Rear panel of a print head: all plugs go in here, and fans in the head move air through it. Datum: middle of its outer face; x to the right, z up.
- The head is 84 mm wide and 180 mm high. M3 threads in its roof and floor lie at x ±28, z ±86.
- Sockets (barrel; two screws diagonally, at upper left and lower right): two data, 23.6 mm, ±11/14 mm, at x -12, z 57 and -10; bus, 16 mm, ±9.5/9.5 mm, at x -22, z -52; power, 19.6 mm, ±11/12 mm, at x 13, z -52.
- A cable bundle arrives from above. Its clip needs a level seat at z 122, with an M5 screw at x -3, 24 mm in front of the panel's outer face.
- A motor on the roof begins 50 mm in front of that face.
- Plugs are pushed in with up to 50 N.
- 50 a year.

Holes of many sizes and one shelf call for laser-cut sheet with a single bend. I use 5052, which folds well.

Plug force sets the thickness. The panel spans 172 mm between its screws, so 50 N near the middle bends it with 2.15 N m. Beside the lower data socket and the vents some 47 mm of width is left; at 3 mm that makes about 30 MPa, and the panel hardly gives.

The clip's shelf is a tab, 39 mm wide, that rises from the panel and folds forward at z 122. It is 38 mm long, so it stops 12 mm before the motor.

The sockets fill the left and the bottom. The free strip on the right takes 45 vent holes of 4.2 mm, about 620 mm² in all, small enough to keep fingers out.

CAD program (CadQuery, mm):

```python
"""Head back."""

import cadquery as cq

BOTH = (-1, 1)
CLEAR = {3: 3.4, 4: 4.5, 5: 5.5, 6: 6.6, 8: 9, 10: 11}
HEAD_W = 84
HEAD_H = 180
HEAD_PLATE = 8
HEAD_BACK = 3
HEAD_TOP = HEAD_H / 2
EDGE_Z = HEAD_TOP - HEAD_PLATE / 2
END_SCREWS = [(s * 28, t * EDGE_Z) for s in BOTH for t in BOTH]
DATA_SOCKETS, HEAD_BUS, HEAD_POWER = ((-12, 57), (-12, -10)), (-22, -52), (13, -52)
VENTS, VENT_PITCH, VENT = (26.5, 23.5), 7.5, 4
TAB_X, TAB_TOP, TAB_LONG = (-33, 6), 122, 38
TAB_SCREW = (-3, 24)
SOCKETS = {"data": (36, 42, 23.6, 16, (11, 14)), "bus": (26, 26, 16, 12, (9.5, 9.5)), "power": (30, 32, 19.6, 14, (11, 12)), "mains": (26, 31, 23.6, 18, (9.5, 12))}


def holes(spots, d, depth):
    return cq.Workplane("XZ").pushPoints(spots).circle(d / 2).extrude(-depth)


def flange(xs, top, length, sheet):
    """A tab with a square bend of inside radius one sheet, and its wall."""
    return (
        cq.Workplane("YZ", origin=(xs[0], 0, 0))
        .lineTo(0, top - 2 * sheet)
        .tangentArcPoint((2 * sheet, 2 * sheet))
        .lineTo(length, top)
        .lineTo(length, top - sheet)
        .lineTo(2 * sheet, top - sheet)
        .tangentArcPoint((-sheet, -sheet))
        .lineTo(sheet, 0)
        .close()
        .extrude(xs[1] - xs[0])
    )


def socket_screws(kind, centre):
    across, up = SOCKETS[kind][4]
    return [(centre[0] - s * across, centre[1] + s * up) for s in BOTH]


def socket_cutout(kind, centre, sheet):
    return holes([centre], SOCKETS[kind][2] + 0.4, sheet).union(
        holes(socket_screws(kind, centre), CLEAR[3], sheet)
    )


t = HEAD_BACK
back = (
    cq.Workplane("XY")
    .box(HEAD_W, t, HEAD_H, centered=(True, False, True))
    .union(flange(TAB_X, TAB_TOP, TAB_LONG, t))
    .cut(cq.Workplane("XY", origin=(*TAB_SCREW, TAB_TOP)).circle(CLEAR[5] / 2).extrude(-t))
    .cut(holes(END_SCREWS, CLEAR[3], t))
)
for centre in DATA_SOCKETS:
    back = back.cut(socket_cutout("data", centre, t))
back = back.cut(socket_cutout("bus", HEAD_BUS, t))
back = back.cut(socket_cutout("power", HEAD_POWER, t))
vents = (
    cq.Workplane("XZ", origin=(VENTS[0], 0, VENTS[1]))
    .rarray(VENT_PITCH, VENT_PITCH, 3, 15)
    .circle(VENT / 2 + 0.1)
    .extrude(-t)
)

result = back.cut(vents)
```
